A quadcopter's speed controller makes about 21 W in hover, in a bay with no air flow. Your part leads that heat down into the aluminium deck below.

The board's underside is 4 mm above the deck. Its power transistors sit underneath, over an area about 44 x 50 mm centred on the craft. A soft, insulating thermal pad goes between them and your part; keep at least 2 mm for it, as the components sink into it. Steel press nuts, 6.3 mm across and 1.5 mm high, stand up from the deck at (±15.25, ±15.25) and (0, ±24), with x right and y forward from the craft's centre. The screws in the last two end 2 mm above the deck; those in the other four go on up through the board, which rests on rubber grommets, 6 mm across, that stand on these nuts. Air reaches 40 °C. 1,000 a year.

Of the 4 mm under the board the pad needs 2, so this part can be 2 mm thick, and I use all of it: metal carries heat far better than more pad would. It also stands 0.5 mm above the press nuts, so the pad lies on a flat face and not on the nuts. The screws in the two end nuts come up level with that face, so there is nothing to spare for a thinner plate or longer screws.

A plate of aluminium 6061-T6, 44 x 50 mm, covers the transistors. Over its 2,000 mm2 or so, 21 W drops only about 0.1 K through the metal, so fins or copper would gain nothing here.

It has to sit flat on the deck. Four 6.6 mm holes clear the corner nuts by 0.15 mm all round, and a notch of the same width in each end clears the other two. It is routed from sheet and anodised, and thermal adhesive holds it down.

The part in FreeCAD (millimetres):

```python
"""Heat sink. Spreads the speed controller's heat into the mid plate, which leads it to the arms in the propellers' wash.."""

import math
import FreeCAD as App
import Part
from FreeCAD import Vector

KEY_SCREW_Y = 24  # of the press nuts at the two ends
STACK_PITCH = 30.5  # standard board stack, M3
BOARD_CORNER = 3
SINK_W, SINK_L, SINK_T, SINK_HOLE = 44, 50, 2, 6.6  # under the MOSFETs; its holes and notches go over six press nuts


def four(*points):
    return [(sx * x, sy * y) for x, y in points for sx, sy in QUARTERS]


def both_sides(half):
    """The corners of a right half, followed by their mirror images."""
    return half + [(-x, y, r) for x, y, r in reversed(half) if x]


def both_ends(front):
    return front + [(x, -y, r) for x, y, r in reversed(front) if y]


def outline(corners):
    """A face with straight sides through corners (x, y, radius)."""
    turns = []
    for k, (x, y, r) in enumerate(corners):
        at = Vector(x, y, 0)
        back, on = ((Vector(*corners[j % len(corners)][:2], 0) - at).normalize() for j in (k - 1, k + 1))
        half = back.getAngle(on) / 2
        reach = r / math.tan(half)
        turns.append((at + back * reach, at + (back + on).normalize() * (r / math.sin(half) - r), at + on * reach))
    edges = []
    for k, (start, middle, end) in enumerate(turns):
        edges.append(Part.LineSegment(turns[k - 1][2], start).toShape())
        if corners[k][2]:
            edges.append(Part.Arc(start, middle, end).toShape())
    return Part.Face(Part.Wire(edges))


QUARTERS = [(1, -1), (1, 1), (-1, -1), (-1, 1)]  # signs of x and y: rear right, front right, rear left, front left
STACK = four((STACK_PITCH / 2, STACK_PITCH / 2))

notch = [(SINK_HOLE / 2, SINK_L / 2, 1), (SINK_HOLE / 2, KEY_SCREW_Y - SINK_HOLE / 2, 3)]
sink = outline(both_sides(both_ends([*reversed(notch), (SINK_W / 2, SINK_L / 2, BOARD_CORNER)]))).extrude(Vector(0, 0, SINK_T))
for x, y in STACK:
    sink = sink.cut(Part.makeCylinder(SINK_HOLE / 2, SINK_T, Vector(x, y, 0)))

result = sink
Part.show(result)
```
